The battery of a small robot lies across its lower deck, on top of four screws that also hold the motor brackets. I need a part that gives the pack a flat bed there and stops it sliding lengthwise.

The pack is soft, 138 x 40 x 24 mm and 290 g, and lies on 3 mm of foam. A cable tie round pack and deck holds it down; it passes through openings in the deck, 13 to 26 mm behind the pack's centreline and 19.3 to 22.7 mm ahead of it, and must stay free. From the pack's centre, the screws are at ±37 and ±61 mm along it, in one row 4 mm behind its centreline. They are M3, enter from above and pass through 3.4 mm holes in the 3 mm deck. Nothing hard may press into the pack. Wheels pass 85 mm either side of the centre. Allow 30 N lengthwise for a bump. Numbers: 1,000 a year, dry rooms.

The four screws are there anyway, so they hold the tray too. Their heads sink into 7 mm countersinks, flush with its floor; a 3 mm sheet leaves 1.2 mm of metal below the countersinks.

It is one strip of aluminium 5052, 32 mm wide, laser cut with both ends bent up, then anodised black. The holes are drilled and countersunk after bending, so that the bends' tolerance doesn't shift them. The strip lies 2.5 mm ahead of the pack's centreline, from 13.5 mm behind it to 18.5 mm ahead. That is 0.8 mm short of the front opening. It covers 0.5 mm of the rear one and leaves 12.5 mm, through which the tie slants out to the pack's edge, 20 mm behind the centreline, so the tie stays free.

Between the ends there are 141 mm, 3 mm more than the pack, because packs vary in length. A swollen pack must not go back in: it is lithium polymer and could catch fire, so it is replaced. The ends are 18 mm high and cover the lower 12 mm of the pack above its foam. A 30 N bump at their top edge gives 30 x 15 = 450 N mm, about 9 MPa. The top corners are rounded to 4 mm to spare the pack's film and leads. That alone would leave the ends' edges sharp, along the top, round these corners and down both sides. The pack is wider than the ends and stands 12 mm above them, so in a bump its soft end presses against the inner edge on all three sides. The strip's edges are therefore rounded to 0.5 mm all round, on both faces, before it is bent. Overall length is 147 mm, well clear of the wheels.

The part in FreeCAD (millimetres):

```python
"""Battery tray. It lies under the bracket screws that the pack covers, which are sunk in it; its ends stop the pack lengthwise.

x runs along the pack and y forward. The origin is on the deck's top face in the middle of the robot, 65 mm ahead of the pack's centre."""

import FreeCAD as App
import Part
from FreeCAD import Vector

M3_CLEAR = 3.4
GRID_X, GRID_PITCH, GRID_ROWS = 43, 12, 31
WHEELBASE = 169
BRACKET_BOLTS = [(x, y) for x in (GRID_X - GRID_PITCH / 2, GRID_X + 1.5 * GRID_PITCH) for y in (-GRID_ROWS / 2, GRID_ROWS / 2)]
BATTERY_L = 138
TRAY_T, TRAY_W, TRAY_H, TRAY_R, TRAY_Y, TRAY_PLAY, TRAY_SINK_D = 3, 32, 18, 4, -62.5, 3, 7
TRAY_EDGE_R = 0.5  # spares the soft pack in a bump
TRAY_L = BATTERY_L + TRAY_PLAY + 2 * TRAY_T
TRAY_BOLTS = [(side * x, y - WHEELBASE / 2) for side in (-1, 1) for x, y in BRACKET_BOLTS if y > 0]


def edges_at(shape, z, axis):
    """Edges at height z that run along axis."""
    return [
        e for e in shape.Edges
        if all(abs(v.Z - z) < 1e-4 for v in e.Vertexes)
        and abs(e.tangentAt(e.FirstParameter).dot(axis)) > 0.999
    ]


X, Y = Vector(1, 0, 0), Vector(0, 1, 0)

pocket_l = TRAY_L - 2 * TRAY_T
pocket = Part.makeBox(pocket_l, TRAY_W, TRAY_H, Vector(-pocket_l / 2, TRAY_Y - TRAY_W / 2, TRAY_T))
pocket = pocket.makeFillet(TRAY_R, edges_at(pocket, TRAY_T, Y))

tray = Part.makeBox(TRAY_L, TRAY_W, TRAY_H, Vector(-TRAY_L / 2, TRAY_Y - TRAY_W / 2, 0))
tray = tray.makeFillet(TRAY_R + TRAY_T, edges_at(tray, 0, Y))
tray = tray.cut(pocket)
tray = tray.makeFillet(TRAY_R, edges_at(tray, TRAY_H, X))
# from here the rounding runs on all round the strip, on both faces
tray = tray.makeFillet(TRAY_EDGE_R, edges_at(tray, TRAY_H, Y))

sink_r = TRAY_SINK_D / 2
for x, y in TRAY_BOLTS:
    tray = tray.cut(Part.makeCylinder(M3_CLEAR / 2, TRAY_T + 2, Vector(x, y, -1)))
    tray = tray.cut(Part.makeCone(0, sink_r, sink_r, Vector(x, y, TRAY_T - sink_r)))  # 90 degrees

result = tray
Part.show(result)
```
